Paint hoses must cross a robot's motor room without sharing its air, which is kept at up to 15 mbar against solvent vapour. Distances run forward from the room's outer rear face.
- Rear end: a ring with a socket of 55.4 mm bore, from 0 to 14 mm, and a shoulder at 0. It is glued to the duct first, and screwed to the room's rear face once both are in.
- Front end: a plate from 437 to 457 mm, with a lip seal for a 55 mm shaft at 438 to 443 and a 56 mm hole beyond it to 446 mm. From 447 mm a turning gear of 63 mm bore surrounds the duct.
- A turning tube of 52 mm bore comes as near as 462 mm.
- Motors leave a way 90 mm across.
- Passes a 30 mm hose bundle.
- It is pushed in from the rear with its ring, while a hand in a side opening guides its nose, and the seal's lip must survive that.
- 300 a year.

Seal and socket settle the outside at 55 mm. Inside I want all the room I can get, and there is almost no load, so the wall is 2 mm. The 51 mm bore leaves a 30 mm bundle plenty of play, and nearly matches the 52 mm tube that follows, so hoses don't catch on a step.

Aluminium 6061 tube is sawn to 457 mm. That reaches from the socket's shoulder to the plate's front face and stops 5 mm short of the turning tube.

The front end has a 30° taper, 1.5 mm deep over 2.6 mm of length. It starts at 52 mm across, so it enters the lip before it spreads it, and no sharp edge meets the rubber. Hoses that twist with the turning tube would chafe on a square edge, so the bore's front edge is rounded by 0.3 mm. The rear end stays square to butt on the shoulder, with 0.2 mm all round in the socket for adhesive.

With ordinary adhesive at one end and rubber at the other, nothing sure would earth the tube, and static from the paint hoses could spark in solvent vapour. So the adhesive is an electrically conductive epoxy. Paint or sealant could still insulate the ring from the room's rear face, so I ask the ring's designer to keep its socket and the seats of its screw heads free of paint: the screws then lead the charge on. Once screwed in, each duct must measure under 1 MΩ to the robot's earthed frame before use.

CAD program (CadQuery, mm):

```python
"""Hose duct. Its rear end lies at z = 0 and its tapered front end at z = -457: forward is -z."""

import cadquery as cq

BOX_REAR = -215
ROOT = 322
DUCT_D = 55
DUCT_WALL = 2
DUCT_FACE = BOX_REAR - 1
DUCT_NOSE = (1.5, 2.6)
DUCT_EDGE = 0.3  # rounds the bore's front edge, where twisting hoses rub
CASE_LENGTH = 81
CASE_Z = ROOT - CASE_LENGTH

DUCT_ENDS = (DUCT_FACE - CASE_Z, 0)

duct = (  # glued into its ring with conductive epoxy, which earths it
    cq.Workplane("XZ")
    .moveTo(DUCT_D / 2 - DUCT_WALL, DUCT_ENDS[1])
    .lineTo(DUCT_D / 2 - DUCT_WALL, DUCT_ENDS[0] + DUCT_EDGE)
    .tangentArcPoint((DUCT_D / 2 - DUCT_WALL + DUCT_EDGE, DUCT_ENDS[0]), relative=False)
    .lineTo(DUCT_D / 2 - DUCT_NOSE[0], DUCT_ENDS[0])
    .lineTo(DUCT_D / 2, DUCT_ENDS[0] + DUCT_NOSE[1])
    .lineTo(DUCT_D / 2, DUCT_ENDS[1])
    .close()
    .revolve(360, (0, 0), (0, 1))
)

result = duct
```
